This is the float and frame of a remote-controlled rescue lifebuoy, 600 a year, for sea, fresh water and sun, within 1,300 x 950 x 250 mm. A casualty enters from astern between two legs at least 400 mm apart, and holds one of two handholds, which must take a 400 N snatch; ropes up to 16 mm tie on round the rim. With z counted forward from the jet outlets, a drive bolts to each leg at x ±305 on a flat face at z 273: eight M4 on a 120 mm circle inside a 136 x 4 mm O-ring. Its 90 mm battery case enters through the same face and reaches z 669 with its cable gland. At z 959 a hatch 172 mm across and 6 mm thick lies on a seal 3.5 mm high, its face 104 mm from the middle plane, held by six M4 on a 158 mm circle. Control gear 136 mm across passes beneath it. Foam is poured in through a 10 mm hole in the inner wall of each hand hole, which a spin-welded vent plug with an 18 mm head then closes; it passes air but no water.

A closed hollow shape of this size, 600 times a year, suits rotational moulding: one skin and no seam to leak. HDPE takes knocks and sea water. The wall is 4 mm, and the mould parts on the middle plane, since both faces share one shape apart from the hatch seat and two dimples. The walls of the hand holes are some 60 mm deep on each side of that plane, and HDPE shrinks tight onto the mould there: square walls would jam on it. They have 2° of draft, which sets them back by 2 mm at each face, and the vent holes stand square to the leaning wall, so that the plugs' heads seat.

The legs are round and about 164 mm across at their ends, enough for the O-ring's land round a 100 mm mouth. Moulded faces are not flat enough to seal, so 1 mm is routed off each leg's end and 0.5 mm off the hatch seat. Closed rivet nuts go into 6 mm holes, because threads in HDPE would creep. So would the faced wall, 3 mm at the legs and 3.5 mm at the hatch, if the nuts clamped it alone: they are set on aluminium behind it, 3 mm thick inside the legs' ends and 2 mm under the hatch's ledge.

Each handhold is a hollow bar about 32 x 38 mm beside a hand hole: 400 N over 140 mm gives about 4 MPa. Seven 20 mm rope holes pass through 20 mm deep necks where the two faces come close. The hatch opening is 140 mm, which leaves a ledge for its screws.

The model, in build123d:

```python
"""Hull."""

import math
from functools import cache
from tempfile import TemporaryDirectory
from build123d import *

WALL = 4
HULL_ROWS = [
    (223, 272, 387, 272, 82, 50, 50, 55),
    (220, 360, 397, 362, 81, 49, 49, 53),
    (217, 448, 406, 455, 80, 47, 47, 50),
    (216, 532, 411, 552, 78, 45, 45, 48),
    (213, 607, 407, 655, 77, 43, 43, 46),
    (196, 664, 390, 763, 77, 39, 40, 44),
    (169, 701, 356, 868, 81, 37, 42, 41),
    (134, 728, 301, 966, 90, 35, 48, 37),
    (93, 750, 222, 1056, 100, 33, 59, 33),
    (48, 763, 119, 1121, 104, 32, 65, 30),
    (0, 767, 0, 1150, 105, 32, 67, 29),
]
CHANNEL_ROWS = [
    (620, 140, 100, 240, 80, 256, 83),
    (680, 130, 86, 234, 66, 259, 74),
    (740, 118, 86, 228, 61, 262, 75),
    (800, 105, 96, 224, 58, 261, 75),
    (860, 100, 102, 219, 56, 256, 73),
    (920, 98, 104, 213, 53, 247, 69),
    (980, 95, 104, 204, 46, 233, 58),
    (1040, 77, 96, 190, 35, 214, 40),
    (1100, 40, 64, 160, 24, 190, 27),
    (1160, -10, 25, 120, 14, 160, 17),
]
RIDGE_R = 16
ROPE_HOLES = [(0, 1127, 90), (242, 996, 37), (379, 705, 9), (381, 416, -6)]  # x, z, the way the pocket opens
ROPE_D, ROPE_WEB, SCALLOP_R, SCALLOP_OUT = 20, 20, 54, 39
HANDLE_NOTCH = [(266, 920), (380, 945), (420, 858), (322, 777)]
HANDLE_ARC, HANDLE_ARC_R, HANDLE_T, HANDLE_WALL_R = [(272, 972), (372, 755)], 640, 32, 400
HANDLE_DRAFT, HANDLE_SUNK = 2, 5  # degrees, widening toward each face; how far beyond the middle plane the draft starts
DIMPLE, DIMPLE_R, PIT_R, PIT_DEPTH = Plane((284, -49, 950), (4, -5, 2), (5, 4, 0)), 12.5, 5, 2.5
FLOOR_R, MELT_R = 2.5, 2.2  # at the floors of pockets; where the melt rounds a crease of the inside
BRIDGE_R, BRIDGE_H = 30, 1  # where it gathers between the rim and the rope holes of the legs
INSERT_D = 6
INSERT_HEAD_D = 8
END_FACING, SEAT_FACING = 1, 0.5  # what the router takes off the seal lands of the legs and of the hatch
VENT_D, VENT_HEAD, VENT_ALONG, VENT_Y = 10, (18, 2.5), 0.65, 38  # in the inner wall of each hand hole, one toward each face
HATCH_Z = 959
HATCH_H = 104
RECESS_D, HATCH_PCD, HATCH_SCREWS = 177, 158, 6
HATCH_T, SEAT_D, OPENING_D = 6, 174, 140
LIMITER_H = 3.5
SEAT_H = HATCH_H - HATCH_T - LIMITER_H
LEDGE_H = SEAT_H + SEAT_FACING - WALL
BAY = Plane((0, 0, HATCH_Z), (1, 0, 0), (0, -1, 0)).location
POD_X = 305
POD_L = 272
POD_RIM_D = 160
POD_SCREW_ANGLES = [22.5 + 45 * k for k in range(8)]
LEG_END_Z = POD_L + END_FACING
MOUTH_D = 100
BULKHEAD_PCD = 120
UP = (Align.CENTER, Align.CENTER, Align.MIN)
DOWN = (Align.CENTER, Align.CENTER, Align.MAX)


def ring_of(pcd, count, start=0):
    return [Vector(pcd / 2, 0).rotate(Axis.Z, start + 360 * k / count) for k in range(count)]


def on_handle_wall():
    """A vent's place, with z pointing into the hand hole. The wall is hollow, so the head bears on its rim."""
    wall = RadiusArc(HANDLE_NOTCH[-1], HANDLE_NOTCH[0], HANDLE_WALL_R)
    at, along = wall @ VENT_ALONG, wall % VENT_ALONG
    back = (VENT_Y + HANDLE_SUNK) * math.tan(math.radians(HANDLE_DRAFT))  # the draft sets the wall back here, and tilts it
    place = Plane((at.X, VENT_Y, at.Y), (0, 1, 0), (along.Y, 0, -along.X)).offset(VENT_HEAD[0] ** 2 / 8 / HANDLE_WALL_R - back)
    return place.location * Rot(0, HANDLE_DRAFT, 0)


PODS = [Pos(-POD_X, 0, 0), Pos(POD_X, 0, 0) * Rot(0, 0, 180)]
ROPE_EYES = [Plane.XZ.location * Pos(x, z) * Rot(0, 0, way) for x, z, way in ROPE_HOLES]
HATCH_HOLES = ring_of(HATCH_PCD, HATCH_SCREWS, 90)
BULKHEAD_HOLES = ring_of(BULKHEAD_PCD, len(POD_SCREW_ANGLES), POD_SCREW_ANGLES[0])
HATCH_INSERTS = [BAY * Pos(p.X, p.Y, SEAT_H) for p in HATCH_HOLES]
END_INSERTS = [pod * Pos(p.X, p.Y, LEG_END_Z) * Rot(180, 0, 0) for pod in PODS for p in BULKHEAD_HOLES]
HULL_INSERTS = HATCH_INSERTS + END_INSERTS
VENTS = [Rot(0, 0, turn) * on_handle_wall() for turn in (180, 0)]


def even_spline(points, ways=None):
    return Edge.make_spline(points, ways, parameters=list(range(len(points))), scale=False)


def hull_section(row, wall):
    """Half a section: a round inner flank, the crown, and an outer flank that thins toward the rim."""
    xi, zi, xo, zo, high, start, end, full = row
    inner, across = Vector(xi, 0, zi), Vector(xo - xi, 0, zo - zi)
    start, end, full = (start - 0.5) / 100, (end + 0.5) / 100, full / 100

    def at(s, h):
        return inner + across * s + Vector(0, -high * h, 0)

    line = Wire([
        Edge.make_bezier(at(0, 0), at(0, 0.55), at(0.45 * start, 1), at(start, 1)),
        Edge.make_line(at(start, 1), at(end, 1)),
        Edge.make_bezier(at(end, 1), at(end + (1 - end) * (full + 0.55) / 2, 1), at(1, full), at(1, 0)),
    ])
    normal = across.normalized().cross(Vector(0, -1, 0))
    points = [line @ (k / 16) + (line % (k / 16)).cross(normal) * wall for k in range(17)]
    ways = [Vector(0, -(points[1] - points[0]).length, 0), Vector(0, (points[-1] - points[-2]).length, 0)]
    return Wire([even_spline(points, ways), Edge.make_line(points[-1], points[0])])


def horseshoe(wall):
    """One leg and half the bow, lofted through three sections to a row."""
    rows = HULL_ROWS + [(-r[0], r[1], -r[2], *r[3:]) for r in HULL_ROWS[-2::-1]]
    fair = [even_spline([Vector(k, size) for k, size in enumerate(column)]).geom_adaptor() for column in zip(*rows)]
    return Solid.make_loft([hull_section([curve.Value(k / 3).Y() for curve in fair], wall) for k in range(3 * len(HULL_ROWS) - 2)])


def channel(wall):
    sections, floor = [], channel(0).faces().sort_by(Axis.Y)[-1] if wall else None
    for z, x0, h0, x1, h1, x2, h2 in CHANNEL_ROWS:
        flank = [Vector(x1 + (x0 - x1) * t, -h1 - (h0 - h1) * t**1.5, z) for t in (1.15, 0.85, 0.55, 0.25)]
        bank = [Vector(x1 + (x2 - x1) * t, -h1 - (h2 - h1) * t**2, z) for t in (0, 0.6, 1.1, 1.5)]
        line = Edge.make_spline(flank + bank)
        points = [line @ (k / 12) for k in range(13)]
        if wall:  # where the channel dives toward the nose, a section cuts the wall aslant
            points = [p + Vector(0, 0, 1).cross(line % (k / 12)) * wall / math.sqrt(1 - floor.normal_at(p).Z ** 2) for k, p in enumerate(points)]
        lid = Wire.make_polygon([points[-1], (points[-1].X, -140, z), (points[0].X, -140, z), points[0]], close=False)
        sections.append(Wire([even_spline(points), *lid.edges()]))
    return Solid.make_loft(sections)


def scallop(wall):
    with BuildPart() as pocket:
        with BuildSketch(Plane.XY.offset(ROPE_WEB / 2 - wall)):
            with Locations((SCALLOP_OUT, 0)):
                Circle(SCALLOP_R + wall)
        extrude(amount=120, taper=-2)
        fillet(pocket.edges().sort_by(Axis.Z)[0], FLOOR_R + wall)
    return pocket.part


def handle_notch(wall):
    """The hand hole and the hollow over the grip."""
    with BuildPart() as notch:
        with BuildSketch(Plane.XZ.offset(-HANDLE_SUNK)) as plan:
            with BuildLine():
                Polyline(*HANDLE_NOTCH)
                RadiusArc(HANDLE_NOTCH[-1], HANDLE_NOTCH[0], HANDLE_WALL_R)
            make_face()
            fillet(plan.vertices().sort_by(Axis.X)[:2], 16)
            if wall:
                offset(amount=wall, kind=Kind.INTERSECTION)
        extrude(amount=120, taper=-HANDLE_DRAFT)
        with BuildLine(Plane.XZ) as path:
            RadiusArc(*HANDLE_ARC, HANDLE_ARC_R)
        with BuildSketch(Plane(path.line @ 0, (0, 1, 0), path.line % 0)):
            with Locations((0, 60)):
                SlotCenterToCenter(120, HANDLE_T - 2 * wall, rotation=90)
        sweep(path=path.line, mode=Mode.SUBTRACT)
        grip = [e for e in creases(notch.part) if (e @ 0.5).Y > -HANDLE_T / 2 - 1]
        outboard = max(grip, key=lambda e: (e @ 0.5).dot(Vector(2, 0, 1)))
        fillet([e for e in grip if e != outboard], 3 + wall)
    return notch.part


def creases(part):
    """The sharp edges of a quarter hull, less those on its two planes of symmetry and at the leg's end."""
    normals = {}
    for face in part.faces():
        for edge in face.edges():
            if (middle := edge @ 0.5).X > 0.01 and middle.Y < -0.01 and middle.Z > POD_L + 10:
                normals.setdefault(edge, []).append(face.normal_at(middle))
    return [edge for edge, n in normals.items() if n[0].cross(n[-1]).length > 0.1]


@cache
def back_quarter(wall):
    """The right half of one face of the float; both faces have this shape."""
    body, scoop, pocket, notch = horseshoe(wall), channel(wall), scallop(wall), handle_notch(wall)
    with BuildPart() as quarter:
        add(body)
        if wall:
            split(bisect_by=Plane.XY.offset(POD_L + wall))
        fillet(quarter.faces().sort_by(Axis.Z)[0].edges().sort_by(Axis.Y)[0], WALL + 2 - wall)
        add(scoop, mode=Mode.SUBTRACT)
        fillet(creases(quarter.part), RIDGE_R - wall)
        add([notch, *(eye * pocket for eye in ROPE_EYES)], mode=Mode.SUBTRACT)
        fillet(creases(quarter.part), MELT_R + 2 * (wall - WALL) if wall else WALL)
        with Locations(*ROPE_EYES):
            Cylinder(ROPE_D / 2 + wall, 2 * ROPE_WEB, rotation=(0, 0, 180), mode=Mode.SUBTRACT)
            if wall:  # the melt gathers round the foot of the post
                with Locations((0, 0, ROPE_WEB / 2 - wall - 2)):
                    Cone(ROPE_D / 2 + wall - 0.1, ROPE_D / 2 + wall + MELT_R, 4, rotation=(0, 0, 180), align=UP, mode=Mode.SUBTRACT)
        if wall:
            with Locations(*ROPE_EYES[2:]), Locations((ROPE_D / 2 + wall + BRIDGE_H, 0, ROPE_WEB / 2 - wall - BRIDGE_H + BRIDGE_R)):
                Sphere(BRIDGE_R, rotation=(90, 0, 90), mode=Mode.SUBTRACT)
        else:
            fillet(creases(quarter.part), 2)
    return quarter.part


@cache
def front_quarter(wall):
    """The same with the hatch's seat and the dimple ahead of the handle, which has a pit in its middle."""
    plain = back_quarter(wall)
    with BuildPart() as recess:
        with Locations(BAY * Pos(0, 0, SEAT_H + SEAT_FACING - wall) * Rot(0, 0, 180)):
            Cylinder(RECESS_D / 2 + wall, 30, align=UP)
        fillet(recess.edges().sort_by(Axis.Y)[-1], FLOOR_R + wall)
        with Locations(DIMPLE):
            Sphere(DIMPLE_R + wall)
            with Locations((PIT_R - DIMPLE_R - PIT_DEPTH, 0)):
                Sphere(PIT_R + wall)
    with BuildPart() as quarter:
        add(plain)
        add(recess.part, mode=Mode.SUBTRACT)
        fillet([e for e in creases(quarter.part) if e.center().Y < -ROPE_WEB], 2)
    return quarter.part


def skin(wall):
    """The faces of all four quarters."""
    front, back = ([f for f in q.faces() if f.center().X > 0.01 and f.center().Y < -0.01] for q in (front_quarter(wall), back_quarter(wall)))
    right = front + Shell(back).mirror(Plane.XZ).faces()
    return right + Compound(right).mirror(Plane.YZ).faces()


def faired(part, within=0.1):
    """Refits the free-form faces as plain cubic patches, and knits their edges anew."""
    with TemporaryDirectory() as scratch:
        export_step(part.solid().to_splines(3, within), f"{scratch}/faired.step")
        return import_step(f"{scratch}/faired.step").solid()


def hull_moulding():
    """Three small holes in the waste of the hatch and the legs' ends join the outer skin to the inner one."""
    faces = skin(0) + skin(WALL)
    with BuildPart() as holes:
        with Locations(BAY * Pos(0, 0, LEDGE_H) * Rot(0, 0, 90), *[pod * Pos(0, 0, POD_L) for pod in PODS]):
            Cylinder(VENT_D, WALL, align=UP)
    faces = [(f - holes.part).face() if f.geom_type == GeomType.PLANE else f for f in faces]
    return faired(Solid(Shell(faces + holes.faces().filter_by(GeomType.PLANE, reverse=True))))


moulding = hull_moulding()
with BuildPart() as hull:
    add(moulding)
    with Locations(BAY * Pos(0, 0, SEAT_H) * Rot(0, 0, 90)):
        Cylinder(SEAT_D / 2, HATCH_T, align=UP, mode=Mode.SUBTRACT)
        Hole(OPENING_D / 2, WALL + 2)
    with Locations(*PODS), Locations((0, 0, LEG_END_Z)):
        Cylinder(POD_RIM_D, WALL, align=DOWN, mode=Mode.SUBTRACT)
        Hole(MOUTH_D / 2, WALL + 2)
    with Locations(*HULL_INSERTS), Locations((0, 0, 0.5)):
        CounterSinkHole(INSERT_D / 2, INSERT_HEAD_D / 2 + 0.5, WALL + 2, 90)
    with Locations(*VENTS):
        Hole(VENT_D / 2, WALL + 2)

result = hull.part
```
